An electrically heated zinc furnace keeps a port in its end wall for a burner. Until one is fitted, a round blank shuts the port. This part connects the wall to the blank.

- End wall: mild steel, 4 mm thick, upright, with a Ø90 hole that must stay clear. The part is welded to its outer face, round the hole.
- Blank: Ø160 and 6 mm thick, parallel to the wall. Its four M8 × 16 screws stand at ±44 mm across and ±44 mm up from the hole's axis, and reach 10 mm beyond the plate.
- Load: the blank, about 1 kg.
- Environment: warm furnace wall, dry, indoors.
- The blank must come off and go back on without work inside the furnace.
- Quantity: 100 a year.

The wall is only 4 mm thick, too thin to hold M8 screws that reach in by 10 mm. The neck gives them solid metal outside the furnace, so the blank can be removed from there.

It is a plain ring, turned from hollow bar. S235 welds to the wall without preheating, and a load of 1 kg asks for nothing stronger. Paint follows after welding.

The bore is Ø90, the same as the hole in the wall, so nothing narrows the port. The outer flange is Ø160 like the blank and 18 mm thick. Next to the wall the ring is Ø140 for 14 mm.

The four threads are 16 mm deep and their drillings about 22 mm, so these reach into the Ø140 part, which still covers them by about 4 mm. The total length of 32 mm keeps their ends 10 mm away from the wall, and no hole opens into the furnace.

The model, in FreeCAD:

```python
"""Burner neck. The z axis is the port's axis, which lies level in use; z = 0 is the wall's outer face, and the blank sits at the top."""

import FreeCAD as App
import Part
from FreeCAD import Vector


def pm(size):
    return (-size, size)


def grid(first, second):
    return [(a, b) for a in first for b in second]


PITCH = {8: 1.25}
POINT = 0.3  # height of a drill's point, in diameters
BURNER_BOLTS = grid(pm(44), pm(44))
BURNER_L = 32
DOWN = Vector(0, 0, -1)


def blind(d, span, place):
    """A hole drilled from the start of the span to its end, with the drill's point beyond."""
    hole = Part.makeCylinder(d / 2, span[0] - span[1], Vector(*place, span[0]), DOWN)
    point = Part.makeCone(d / 2, 0, POINT * d, Vector(*place, span[1]), DOWN)
    return hole.fuse(point)


def tap_drill(d, pitch):
    return round(d - pitch + 0.01, 1)


def tapped(d, span, place):
    """A blind thread over the span, in a core hole that is three pitches deeper."""
    deeper = round(3 * PITCH[d])
    core = blind(tap_drill(d, PITCH[d]), (span[0], span[1] - deeper), place)
    thread = Part.makeCylinder(d / 2, span[0] - span[1], Vector(*place, span[0]), DOWN)
    return core.fuse(thread)


def turned(profile):
    """A profile of (radius, z) revolved about the z axis."""
    points = [Vector(r, 0, z) for r, z in profile]
    face = Part.Face(Part.makePolygon(points + points[:1]))
    return face.revolve(Vector(0, 0, 0), Vector(0, 0, 1), 360)


part = turned([(45, 0), (70, 0), (70, 14), (80, 14), (80, BURNER_L), (45, BURNER_L)])
for place in BURNER_BOLTS:
    part = part.cut(tapped(8, (BURNER_L, BURNER_L - 16), place))

result = part.removeSplitter()
Part.show(result)
```
